Tall cabinets on a driverless truck need bracing against hard stops. This part stiffens the brace at each cabinet's front corner. 24 are needed a year.

y is measured rearward from the cabinet's front, z from the floor, x from the truck's centreline.
- A steel strap, 6 mm thick, lies against the cabinet from z = 300 to 662, and on a deck at z = 300 from y = -106 to 0.
- A 6 mm steel foot lies on the leg at z = 275, from y = -396 to -206.
- Strap and foot both end at x = 852. Nothing may stand out beyond x = 863.
- The deck's front is at y = -130, with a 20 mm bevel on its top edge.
- The heavier cabinet's 300 kg has its centre at about z = 1,050. A stop brakes it at 2 m/s².
- Dry indoor use.

The strap and the foot lie on different levels, with the deck's step between them. An upright plate along their outer edges joins both and carries the load in its own plane, where it is stiffest.

Its sloping edge runs from z = 598 at the cabinet down to y = -298 on the leg. That gives a long seam on the strap and 92 mm on the foot. The lower edge follows the deck's step and bevel, and stays 1 mm above the leg and the deck's flat top. The two corners of its step lie at y = -144 and y = -120, which leaves 7 mm at the corner below the bevel, at y = -130 and z = 280. With the step 10 mm further back, only 0.1 mm would be left there, and a deck welded on slightly too far forward, or a weld bead along its front, would hold the brace off its seats.

A stop pushes with 300 × 2 = 600 N, 749 mm above the section over the deck, which is 275 mm deep. In 8 mm plate that is 6 × 450,000 / (8 × 275²) = 4.5 MPa. The stress rises toward the narrow front end, but stays low. Mild steel S235 is ample, and 8 mm welds easily to the 6 mm pieces. The plate is laser-cut and flat, so one shape serves both sides.

CAD program (CadQuery, mm):

```python
"""Gusset plate, drawn lying flat: x here is the brief's y, y is its z, and the thickness runs along z."""

import cadquery as cq

RIB = 15
WALL_TOP = 260
LEG_TOP = WALL_TOP + RIB
DECK_T = 25
DECK_FRONT = -130
DECK_BEVEL = 20
DECK_TOP = LEG_TOP + DECK_T
GUSSET_T = 8
GUSSET_KNEE = 598
GUSSET_TOE = -298
GUSSET_STEP = 10  # sets the step forward, clear of the deck's front corner and its weld

plate = (
    cq.Workplane("XY")
    .polyline([
        (0, GUSSET_KNEE),
        (GUSSET_TOE, LEG_TOP + 1),
        (DECK_FRONT - GUSSET_STEP - 4, LEG_TOP + 1),
        (DECK_FRONT + DECK_BEVEL - GUSSET_STEP, DECK_TOP + 1),
        (0, DECK_TOP + 1),
    ])
    .close()
    .extrude(GUSSET_T)
)

result = plate
```
